- Sits at the root of a water nozzle and carries two things that must tilt with it: the actuator that shifts the spray sleeve, and the bracket of cameras and lamp.
- Datum: nozzle axis, and the shoulder of the stainless pipe nipple that the part lies against; downstream counts positive.
- Nipple: 59.6 mm thread through the part, 66 mm shoulder behind it. The nozzle, 74 mm across, follows directly in front.
- Actuator: stands on the downstream face, 57 mm to the right of the axis, base 38 mm wide. M4 threads at 20 and 50 mm above the axis. It pushes and pulls with up to 400 N.
- Bracket: its flat top lies 47 mm below the axis; M5 screws from below, 15 mm to each side, at -15 and -31. About 1.1 kg with its load.
- Constant spray; 20 a year.

One piece of 4 mm stainless 304 can serve both, since the actuator wants a face across the axis and the bracket one along it. So I laser-cut a plate round the nipple and bend a foot down and back from its lower edge.

The ring has a 60.2 mm hole that slips over the thread, and the plate is welded to the nipple. Nothing can then turn when the nozzle is screwed on, and stainless joins to stainless. An ear to the right follows the actuator's base, with two 4.5 mm holes. At 400 N and a lever of 24 mm from the shoulder's edge, the ear's root, 39 mm wide, sees 9.6 N m on 104 mm³: 92 MPa, under half of yield.

The foot is 48 mm wide and reaches 40 mm upstream, under the pipe. Its outer face lies 47 mm below the axis. The four M5 holes are tapped in the sheet itself, because a nut above them would be hard to reach beside the pipe.

The part in build123d (millimetres):

```python
"""Actuator plate. The origin lies on the nozzle axis, at the nipple's shoulder; X points right, Y down and Z downstream."""

from build123d import *

CLEAR = {3: 3.4, 4: 4.5, 5: 5.5, 6: 6.6, 8: 9.0, 10: 11.0}
G2_D = 59.6
SHORT_R = 50
LOOP_X = 192
NIPPLE_SEAT = 18
INLET_WELD = -6
OUTLET_WELD = 72
TILT_X = -LOOP_X + SHORT_R - INLET_WELD
EAR_T = 4
NUT_D = 74
RAM_X = 57
RAM_UP = 44
RAM_W = 38
RAM_SCREWS = [(RAM_X, -y) for y in (20, 50)]
NOZZLE_X = TILT_X + OUTLET_WELD + SHORT_R
POD_Z = -47
FOOT_W, FOOT_Y = 48, 28  # the foot's width, and how far ahead of the tilt axis its rear end lies
FOOT_SCREWS = [(NOZZLE_X + x, y) for x in (-15, 15) for y in (37, 53)]


def outline(points, plane=Plane.XY):
    """A closed sketch through points (x, y), or (x, y, corner radius)."""
    with BuildSketch() as sketch:
        Polygon(*[p[:2] for p in points], align=None)
        for x, y, *radius in points:
            if radius:
                fillet(sketch.vertices().sort_by_distance((x, y, 0))[0], radius[0])
    return plane * sketch.sketch


def bent(points, t, r, plane=Plane.XY):
    """The section of a sheet of thickness t along a middle line, with the inside radius r at each bend."""
    middle, sides = [Vector(*p) for p in points], {1: [], -1: []}
    for k, here in enumerate(middle):
        ways = [(b - a).normalized() for a, b in zip(middle, middle[1:])][max(k - 1, 0):k + 1]
        turn = ways[0].cross(ways[-1]).Z
        across = Vector(0, 0, 1).cross(ways[0] + ways[-1]) / (1 + ways[0].dot(ways[-1]))
        for side, found in sides.items():
            p = here + across * (side * t / 2)
            found.append((p.X, p.Y, r if turn * side > 0 else r + t) if len(ways) > 1 else (p.X, p.Y))
    return outline(sides[1] + sides[-1][::-1], plane)


def face_at(origin, out):
    """A plane on a face whose outward normal is out."""
    return Plane(origin, z_dir=out)


def holes(d, places, way, depth):
    add([Solid.make_cylinder(d / 2, depth, face_at(p, way)) for p in places], mode=Mode.SUBTRACT)


def on_z(spots, z):
    return [(x, y, z) for x, y in spots]


Z = (0, 0, 1)
BACK = (0, -1, 0)
PLATE_Y = SHORT_R + NIPPLE_SEAT
FOOT_HOLES = [(x - NOZZLE_X, -POD_Z, y - PLATE_Y) for x, y in FOOT_SCREWS]

foot = -POD_Z - EAR_T / 2
with BuildPart() as plate:
    with BuildSketch():
        Circle(NUT_D / 2 - 3)
        with Locations((RAM_X, -RAM_UP / 2)):
            SlotCenterToCenter(RAM_UP, RAM_W, rotation=90)
        add(outline([(0, -24), (RAM_X, -24), (RAM_X, 15), (0, 15)]))
        Rectangle(FOOT_W, G2_D / 2 + 1, align=(Align.CENTER, Align.MIN))
        Circle(G2_D / 2 + 0.3, mode=Mode.SUBTRACT)
    extrude(amount=EAR_T)
    extrude(bent([(G2_D / 2 + 1, EAR_T / 2), (foot, EAR_T / 2), (foot, FOOT_Y - PLATE_Y)], EAR_T, EAR_T, Plane.YZ), FOOT_W / 2, both=True)
    holes(CLEAR[4], on_z(RAM_SCREWS, 0), Z, EAR_T)
    holes(5, FOOT_HOLES, BACK, EAR_T)

result = plate.part
```
